Covers are needed for the long sides of a machine's cabinet, which stands in open sheds among dust, wet scale and rough handling. They keep hands and dirt out, and come off for work on the tank and feed drive.
- Datum: the middle of the screw pattern.
- Four M6 screws, 197 mm to either side and 187 mm above and below. Their threaded seats lie level with the frame's outer face.
- The opening in the tube frame is 413 mm high, centred on the datum. It is 425 mm wide and reaches 215 mm to one side and 210 to the other. Which side is longer changes from place to place.
- One design must fit all places. The frame backs every edge.
- One person lifts it off.
- The compartment for the electrical gear has its own closure behind, so no seal is asked.
- 1200 a year.

With the frame behind every edge and a screw near each corner, the cover can be a flat sheet. Folded edges would stiffen it, but here they would only add work.

It is DC01, 1.5 mm thick, laser-cut and painted. At 440 x 420 mm it weighs 2.2 kg, which is easy to hold with one hand while the last screw goes in.

The opening lies 2.5 mm off the screw pattern, to the left in some places and to the right in others. A width of 440 mm overlaps the frame by 5 mm on the longer side and 10 on the shorter, so the same panel fits either way round. Above and below it overlaps by 3.5 mm.

The corners are rounded by 4 mm so that they don't cut hands. The holes are 6.6 mm, which gives the M6 screws some play on a welded frame.

The model, in build123d:

```python
"""Side panel."""

from functools import cache
from build123d import *

SILL_Z, DECK_Z, DECK_T = 120, 665, 12
UNDER_DECK = DECK_Z - DECK_T
TUBE_WIDE = 60
THIN_SHEET = 1.5
PANEL_W = 440
PANEL_H = 420
TAB_HOLE = 19.5
PANEL_SCREWS = (394, UNDER_DECK - SILL_Z - 2 * (TUBE_WIDE + TAB_HOLE))
CUT = Mode.SUBTRACT
CLEAR = {4: 4.5, 5: 5.5, 6: 6.6, 8: 9, 10: 11, 12: 13.5}
CENTRE = [(0, 0)]


def corners(w, h):
    return [(x, y) for x in (-w / 2, w / 2) for y in (-h / 2, h / 2)]


def block(xs, ys, zs, r=0, mode=Mode.ADD):
    """A box between limits; r rounds its upright edges."""
    with BuildSketch(Plane.XY.offset(min(zs))) as plan:
        with Locations((sum(xs) / 2, sum(ys) / 2)):
            w, h = abs(xs[1] - xs[0]), abs(ys[1] - ys[0])
            RectangleRounded(w, h, r) if r else Rectangle(w, h)
    extrude(plan.sketch, abs(zs[1] - zs[0]), mode=mode)


def slab(w, h, zs, r=0, at=(0, 0), mode=Mode.ADD):
    block((at[0] - w / 2, at[0] + w / 2), (at[1] - h / 2, at[1] + h / 2), zs, r, mode)


def disc(d, zs, spots=CENTRE, plane=Plane.XY, mode=Mode.ADD):
    with BuildSketch(plane.offset(min(zs))) as plan:
        with Locations(*spots):
            Circle(d / 2)
    extrude(plan.sketch, abs(zs[1] - zs[0]), mode=mode)


def bore(d, zs, spots=CENTRE, plane=Plane.XY):
    disc(d, zs, spots, plane, CUT)


@cache
def make_side_panel():
    with BuildPart() as p:
        slab(PANEL_W, PANEL_H, (0, THIN_SHEET), 4)
        bore(CLEAR[6], (0, THIN_SHEET), corners(*PANEL_SCREWS))
    return p.part


result = make_side_panel()
```
